A robot's skirt ends at the rear in a rounded lobe. Its tip comes off so that staff can reach battery and fuses, and it holds the controls. One per robot, 150 a year. Heights are from the floor; y runs to the rear from the robot's upright axis.

- The cap seats against a rim whose rear face lies at y = 234.5 at 28 mm height, leaning rearward 6.5 degrees as it rises. The rim's flange runs 15.5 mm on under the cap, with M3 inserts left, right and on top. Their axes stand square to the cap's outer surface and cross it 8.5 mm behind that face, left and right at 52 mm height.
- The surface continues the skirt: y = 317 at 100 mm height, drawing in below that to the hem at 28 mm.
- It holds a rocker switch (23 mm hole), charge gauge (20 mm), M12 charging socket, and a floor sensor (18 mm, for a 3 mm panel) that looks rearward, low down. The clips of switch and gauge grip 0.8 to 2.5 mm.
- Kicks and luggage.

Because the lobe draws in toward its hem, a tool that pulls upward would trap it. I vacuum-form the cap along the lobe instead, rearward, where the tuck is no undercut. ABS, 3 mm thick, takes the kicks and is painted gloss.

Its edge stops 0.3 mm short of the rim's face, an even seam that still lets it come off. Three 3.6 mm holes for M3 screws meet the inserts at left, right and top, where a hex key reaches them while the robot stands.

Switch, gauge and socket sit in a row at 95 mm height, 34 mm apart, with the sensor under the gauge at 69 mm. The spring clips of switch and gauge cannot grip 3 mm, and thinning the whole cap would weaken it. So those two holes are countersunk from inside, from 1.8 mm below the surface at each hole's middle. The lobe is domed and drops about 0.4 to 0.7 mm by the holes' edges, so the land there is about 1.1 to 1.4 mm, which the clips still grip. The socket has its own nut, and the sensor's clips suit the full wall.

CAD program (CadQuery, mm):

```python
"""Service cap. The rear lobe's cap comes off for the fuses and the battery, and holds switch, gauge, socket and tail sensor"""

import math
import cadquery as cq

SKIRT_ROWS = ((12, 324, 227, 24), (55, 321, 224, 6), (100, 317, 220, 0), (150, 293, 208, 0), (200, 251, 187, 0),
              (250, 205, 163, 0), (300, 164, 144, 0), (350, 137, 131, 0), (395, 122, 122, 0), (435, 116, 116, 0))
SECTIONS = (13, 36)
WALL = 3
SEAM = 0.3
HEM_Z = 28
SKIRT_TOP = 422
LOBE_AT, LOBE_LEAN = 232, 6.5  # the caps tuck under and can't leave the skirt's tool, so they part from it here
RIM_BEAD = 5
PANEL_Z, PANEL_PITCH, TAIL_SENSOR_Z = 95, 34, 69  # switch, gauge and charging socket, and the sensor under them
PANEL_HOLES, PANEL_LAND = (23, 20, 12.2, 18), 1.8  # the snap-in wings of switch and gauge take a panel of 0.8 to 2.5


def sind(angle):
    return math.sin(math.radians(angle))


def cosd(angle):
    return math.cos(math.radians(angle))


LOBE = cq.Plane((0, LOBE_AT, HEM_Z), xDir=(-1, 0, 0), normal=(0, cosd(LOBE_LEAN), -sind(LOBE_LEAN)))


def batten(rows):
    """A fair curve (natural cubic spline) through the rows: gives the row at any share of its length."""
    steps = [math.dist(a[:3], b[:3]) for a, b in zip(rows, rows[1:])]
    run = [0]
    for step in steps:
        run.append(run[-1] + step)
    bows = [[0] * len(rows[0]) for _ in rows]
    for _ in range(30):
        for k in range(1, len(rows) - 1):
            g, h = steps[k - 1], steps[k]
            bows[k] = [(6 * ((c - b) / h - (b - a) / g) - g * p - h * q) / (2 * (g + h)) for a, b, c, p, q in zip(*rows[k - 1:k + 2], bows[k - 1], bows[k + 1])]

    def row(share):
        at = share * run[-1]
        k = min(max(sum(r <= at for r in run) - 1, 0), len(steps) - 1)
        t = (at - run[k]) / steps[k]
        return [(1 - t) * a + t * b - t * (1 - t) * steps[k] ** 2 * ((2 - t) * p + (1 + t) * q) / 6 for a, b, p, q in zip(rows[k], rows[k + 1], bows[k], bows[k + 1])]
    return row


skirt_row = batten(SKIRT_ROWS)


def skirt_form(share, turn):
    z, lobe, flank, tuck = skirt_row(share)
    swell = (1 - cosd(3 * turn)) / 2
    r = flank + (lobe - flank) * swell - tuck * swell ** 7
    return cq.Vector(r * cosd(turn + 30), r * sind(turn + 30), z)


def skin(form, inset=0):
    """The solid lofted through a form's sections; with an inset, the room that lies so far under its surface."""
    count, around = SECTIONS
    sections = []
    for i in range(count):
        s, points = i / (count - 1), []
        for t in (360 * j / around for j in range(around)):
            out = (form(s, t + 0.1) - form(s, t - 0.1)).cross(form(s + 0.001, t) - form(s - 0.001, t)).normalized()
            points.append(form(s, t) - out * inset)
        if i in (0, count - 1):  # the ends stay flat
            way = (form(s, 120) - form(s, 0)).cross(form(s, 240) - form(s, 0)).normalized()
            level = sum(p.dot(way) for p in points) / around
            points = [p + way * (level - p.dot(way)) for p in points]
        edge = cq.Edge.makeSpline(points, periodic=True, parameters=list(range(around + 1)))
        sections.append(cq.Wire.assembleEdges([edge]))
    return cq.Solid.makeLoft(sections)


skirt = skin(skirt_form)
skirt_room = skin(skirt_form, WALL)


def spot(start, way):
    """The place, z outward, where a ray from inside leaves the skin."""
    start, way = cq.Vector(start), cq.Vector(way)
    ray = cq.Edge.makeLine(start, start + way * 400).intersect(skirt)
    point = max((v.Center() for v in ray.Vertices()), key=lambda p: p.dot(way))
    normal = max(skirt.Faces(), key=lambda f: f.Area()).normalAt(point)
    return cq.Plane(point, normal=normal)


def cap_screws():
    start = LOBE.toWorldCoords((0, 25, 11))
    return [spot(start, way) for way in ((1, 0, 0), LOBE.yDir, (-1, 0, 0))]


def panel_places():
    return [spot((x, 0, z), (0, 1, 0)) for x, z in ((-PANEL_PITCH, PANEL_Z), (0, PANEL_Z), (PANEL_PITCH, PANEL_Z), (0, TAIL_SENSOR_Z))]


def make_lobe_cap():
    hem = cq.Workplane("XY", origin=(0, 0, HEM_Z)).rect(800, 800).extrude(SKIRT_TOP - HEM_Z)
    return (
        cq.Workplane(LOBE)
        .workplane(offset=RIM_BEAD / 2 + SEAM)
        .rect(800, 800)
        .extrude(200 - RIM_BEAD / 2 - SEAM)
        .intersect(hem)
        .intersect(skirt)
        .cut(skirt_room)
    )


cap = make_lobe_cap()
places = panel_places()
for place, d in zip(places, PANEL_HOLES):
    cap = cap.cut(cq.Workplane(place).circle(d / 2).extrude(-2 * WALL))
for place, d in zip(places[:2], PANEL_HOLES):  # countersunk from inside for the wings
    cap = cap.cut(cq.Solid.makeCone(d / 2, d / 2 + WALL, WALL, place.toWorldCoords((0, 0, -PANEL_LAND)), place.zDir * -1))
for place in cap_screws():
    cap = cap.cut(cq.Workplane(place).circle(3.6 / 2).extrude(-2 * WALL))

result = cap
```
